- Catches the carriage of a linear module that has run past its limit switch. It is for rare overruns only.
- It stands on the flat inner face of an end block, which may be machined to suit. The drive screw passes through the block in a 26 mm hole. The carriage first touches it 24 mm from that face.
- The carriage meets it with a flat ring, 22 mm inside and 43 mm outside, centred on the drive screw. The 20 mm screw turns inside the buffer.
- Energy: 10.3 J moving level. Moving downward, a weight of 2.45 kN keeps pushing as well.
- Hard parts meet after 7.5 mm of squeeze.
- Room round the screw's axis: a radius of 23 mm. Between 16 mm below the axis and 20 mm above it, there are 32 mm to either side.
- Oil mist and grease. 2,000 a year.

Ten joules within 7.5 mm suits a plain block of hard polyurethane, with no spring or damper. I mould it in TPU of 95 Shore A as a tube round the screw: 40 mm outside, 26 inside and 25 long. One millimetre sits in a shallow seat in the block, which leaves the 24 mm asked for.

Its area is 726 mm². With a modulus near 45 MPa the stiffness is 45 x 726 / 25 = 1.3 kN/mm. It stops 10.3 J in 4 mm with about 5.2 kN. Downward, the weight's work raises this to about 6.3 mm. The modulus is an estimate, so this needs a test.

The 3 mm gap round the screw leaves room for the wall to bulge. Two lugs, 3 mm thick with 3.4 mm holes, take M3 screws beside the tube. Their heads stay 12 mm clear of the carriage at full squeeze. The walls taper by 0.25 mm for release. A small flat opposite the lugs takes the gate.

The model, in build123d:

```python
"""Buffer. Takes the 10 J of the rated load and the screw at full speed in 4 mm, with 5 to 6 kN. It can give 7.5 mm before anything hard meets.

Z runs along the screw's axis towards the carriage, from the floor of the seat, 1 mm inside the block's face. Y points down, so the lugs are above the axis.
AXIS_Z and the second figures of BUFFER_SCREWS are heights above the module's base."""

from build123d import *

CLEAR = {3: 3.4, 4: 4.5, 5: 5.5, 6: 6.6}
FRAME_L = 415
TRAVEL = 205
CARRIAGE_PITCH = 100
AXIS_Z = 34
YOKE_L = 62
THROAT_D = 26
BUFFER_D = 40
BUFFER_SEAT = 1
BUFFER_TAPER = 0.25
BUFFER_L = (FRAME_L - TRAVEL - CARRIAGE_PITCH - YOKE_L) / 2 + BUFFER_SEAT
BUFFER_SCREWS = [(23, 47), (-23, 47)]
LUG_W = 9
LUG_T = 3
GATE_PAD_W, GATE_PAD_Y = 5, BUFFER_D / 2 + 0.5  # a flat opposite the lugs, where the gate is cut off


def rounded(corners):
    """A polygon through (u, v, corner radius)."""
    with BuildSketch() as shape:
        with BuildLine():
            Polyline(*[corner[:2] for corner in corners], close=True)
        make_face()
        for u, v, radius in corners:
            if radius:
                fillet(shape.vertices().sort_by_distance((u, v, 0))[0], radius)
    return shape.sketch


inside, outside = THROAT_D / 2, BUFFER_D / 2
wall = [(inside, 0, 0), (outside, 0, 0), (outside - BUFFER_TAPER, BUFFER_L, 0.8), (inside + BUFFER_TAPER, BUFFER_L, 0.8)]
with BuildPart() as buffer:
    revolve(Plane.XZ * rounded(wall), Axis.Z)
    with BuildSketch(Plane.XY.offset(BUFFER_SEAT)):
        for y, z in BUFFER_SCREWS:
            eye = Vector(y, AXIS_Z - z)
            SlotCenterPoint(eye - eye.normalized() * LUG_W / 2, eye, LUG_W)
            with Locations(eye):
                Circle(CLEAR[3] / 2, mode=Mode.SUBTRACT)
        Rectangle(GATE_PAD_W, GATE_PAD_Y, align=(Align.CENTER, Align.MIN))
        Circle((inside + outside) / 2, mode=Mode.SUBTRACT)
    extrude(amount=LUG_T)

result = buffer.part
```
